- Sets the height of a cart wheel's bearing housing under its pad. There is one at each of the foot's two M20 bolts.
- Datum: the bolt's axis; "out" is along the rail, away from the foot's middle.
- The foot is 48 mm wide and ends 21 mm out; the jack screws shift it by up to 2 mm either way along the rail. The pad above it is 40 mm wide.
- An ear 20 mm wide hangs from the pad, 23 to 33 mm out. An M10 jack screw passes through it below the foot's top; its nut measures 18.5 mm across corners, and its head ends 48 mm out.
- The gap to fill is 0.5 to 4 mm, normally 2.
- It must go in and out with the bolts only slackened and the jack screw left alone.
- Damp and dust from the floor.
- 1,600 a year.

Bolt, ear and jack screw all stay in place, so the shim has to be a fork that straddles all three. It is laser cut from 2 mm galvanised sheet, which resists the damp. Other thicknesses use the same outline.

The slot is 22 mm wide: it clears the M20 bolt, the 20 mm ear and the corners of the nut. It is open toward the foot's middle and runs from 17 mm inside the bolt to 34 mm outside, 1 mm past the ear. The two legs are 13 mm wide and bear on both sides of the bolt. An 8 mm back joins them outside the ear, where it can be gripped.

To remove it, pull it 41 mm outward. The legs then clear the foot by 1 mm, even where the foot is set 2 mm outward, and the slot drops over the ear, nut and screw head.

The model, in OpenSCAD:

```openscad
// Housing shim. A fork round its bolt, which is the origin, and the pad's ear. With the bolts slack it is drawn along the rail, off the foot, and drops past the jack screw.

$fn = 96;

PAD = [300, 40, 60];
FOOT_W = 48;
FOOT_GRID = 234;
SHIM_T = 2;
SHIM_SLOT = 22;
SHIM_IN = 17;  // its legs reach this far past the bolt
SHIM_BACK = 8;  // its back lies outside the ear
SHIM_OUT = (PAD[0] - FOOT_GRID) / 2 + 1;  // from the bolt to the slot's end

module rounded_rectangle(size, r) {
    offset(r = r)
        square([size[0] - 2 * r, size[1] - 2 * r], center = true);
}

module shim() {
    length = SHIM_IN + SHIM_OUT + SHIM_BACK;

    linear_extrude(SHIM_T)
        translate([-SHIM_IN, 0])
            difference() {
                translate([length / 2, 0])
                    rounded_rectangle([length, FOOT_W], 3);
                rounded_rectangle([2 * (SHIM_IN + SHIM_OUT), SHIM_SLOT], 1);
            }
}

shim();
```
